Datum: the pivot axis, on the front of a wafer box.
- Holds the box's lid shut while it is carried, and lets go to a gloved finger at no more than 30 N.
- Pivots between two ears on the box, 25.6 mm apart and 2.4 thick, with 4.3 mm holes. Their centres lie 0.15 mm below the datum, which is the axis of a 4 mm pin drawn up against the tops of the holes.
- The lid has an upright bead whose top is 50 mm above the pivot. It stands 5 to 7 mm in front of the pivot and is 2.5 high. Stops on the lid leave about 48 mm of width there.
- Once released, it must swing down out of the way of the cassette.
- It wears, so it must be replaceable by hand.
- No slack when shut, and no metal: the box is washed at up to 50 °C.
- 12,800 a year.

With no metal allowed, the part must be its own spring. Acetal suits that: it flexes repeatedly, slides well and moulds in one shot.

The stem is 25 mm wide and 2.5 thick. Pulling the 46 mm wide head forward bends it and lifts a 1.4 mm barb over the lid's bead. I estimate 16 N, still to be tested. A ramp on the barb lets it snap shut again.

The barb is only a detent. The hook's flat carries the lid's pull, and since it bears in front of the pivot, that pull draws the latch closed. The flat is set 0.05 mm low to take out slack. Mouldings scatter more than that, so its height is trimmed at the mould's try-out until even the loosest set bears.

A rib under the flat stops the latch at the shut position, against the front of the bead. Without it, a latch pushed home runs on about 6 mm until its head meets the lid's wall, and the flat, then tilted, leaves the lid about 0.8 mm of slack. The rib is 1.4 mm deep and 1.5 thick, with its rear face 7.2 mm in front of the pivot. The latch can then run on only 0.2 mm, which lifts the flat by 5 × 0.2 / 49 = 0.02 mm at the bead's rear edge, less than the 0.05 mm that it is set low.

The lower end is a fork of two cheeks, 2.2 mm thick. They spring inward so that bevelled 4 mm stubs snap 2 mm into the ears, by hand.

The part in CadQuery (millimetres):

```python
"""Latch. T-headed latch about its pivot. Its stem is the spring that lets the barb ride over the catch.
The hook's flat bears in front of the pivot and carries a pull on the cover; the ramped barb is only a detent."""

import math

import cadquery as cq

SIDES = (-1, 1)
PLAY = 0.3
REACH = 200  # length of the fork's side core, which runs out well past the part
STUB = 2  # the latch's stub pins snap this far into the ears of the base
PIVOT_Y = -113
PIVOT_Z = 45
PIVOT_PIN = 4
LATCH_W, LATCH_T, LATCH_Y, HEAD_W, HEAD_T, HEAD_LIP = 25, 2.5, -130, 46, 2.5, 1
FORK_T, FORK_H = 2.2, 7
CATCH_Y = -119
CATCH_T = 2
CATCH_Z = 95
BARB = 1.4
LEAD_IN = 2
STOP_T, STOP_PLAY = 1.5, 0.2  # rib under the hook, as deep as the barb; it stops the latch against the catch's front
NIP = 0.05  # the hook bears on the catch while the stubs bear on the tops of their holes: no slack


def drafted(outline, width, taper=0.5):
    """Solid of the given width about the YZ plane; its outline narrows towards both ends, with sharp corners."""
    end = outline.offset2D(-width / 2 * math.tan(math.radians(taper)), "intersection")[0]
    half = cq.Solid.makeLoft([outline, end.moved(cq.Location((0, 0, width / 2)))])
    return cq.Workplane(obj=half.moved(cq.Plane.named("YZ").location)).mirror("YZ", union=True)


def stub(d):
    """Stub pin along x, rooted in a cheek whose face is at x = 0; its -z half is bevelled as a lead-in."""
    tip = PLAY + STUB
    bevel = (
        cq.Workplane("XZ")
        .polyline([(tip, -0.2), (0, -0.2 - d / 2), (tip, -0.2 - d / 2)])
        .close()
        .extrude(d, both=True)
    )
    return cq.Workplane("YZ", origin=(-FORK_T / 2, 0, 0)).circle(d / 2).extrude(FORK_T / 2 + tip).cut(bevel)


def fork_core():
    """The side core that forms the gap between the cheeks of a latch."""
    return (
        cq.Workplane("ZX", origin=(0, LATCH_Y - PIVOT_Y + LATCH_T + 0.5, 0))
        .rect(3 * FORK_H, LATCH_W - 2 * FORK_T)
        .extrude(REACH, taper=-1)
    )


front, hook, barb = LATCH_Y - PIVOT_Y, CATCH_Z - NIP - PIVOT_Z, CATCH_Y + CATCH_T / 2 + 0.1 - PIVOT_Y
stem = (
    cq.Sketch()
    .polygon([(front, 0), (0, -3), (0, 3), (front + LATCH_T, FORK_H + 1), (front + LATCH_T, hook + 1),
              (front, hook + 1), (front, 0)])
    .vertices(cq.selectors.NearestToPointSelector((front, 0, 0)))
    .fillet(1.5)
    .reset()
    .circle(FORK_H / 2)
    .clean()
)
head = (
    cq.Workplane("XY")
    .center(0, hook)
    .polyline([(front - HEAD_LIP, 0), (barb, 0), (barb + BARB, -BARB), (barb + 2, -BARB), (barb + 7, LEAD_IN),
               (barb + 7, LEAD_IN + 1.5), (barb + 3, HEAD_T), (front - HEAD_LIP, HEAD_T)])
    .close()
)
stop = CATCH_Y - CATCH_T / 2 - STOP_PLAY - PIVOT_Y
rib = cq.Workplane("XY", origin=(stop - STOP_T / 2, hook, 0)).rect(STOP_T, 2 * BARB)  # its upper half lies in the head
latch = (
    drafted(stem.faces().val().outerWire(), LATCH_W)
    .cut(fork_core())
    .union(drafted(head.val(), HEAD_W))
    .union(drafted(rib.val(), HEAD_W))
)
for e in SIDES:
    cheek = cq.Plane(origin=(e * LATCH_W / 2, 0, 0), xDir=(e, 0, 0), normal=(0, -1, 0))
    latch = latch.union(cq.Workplane(obj=stub(PIVOT_PIN).val().moved(cheek.location)))

result = latch
```
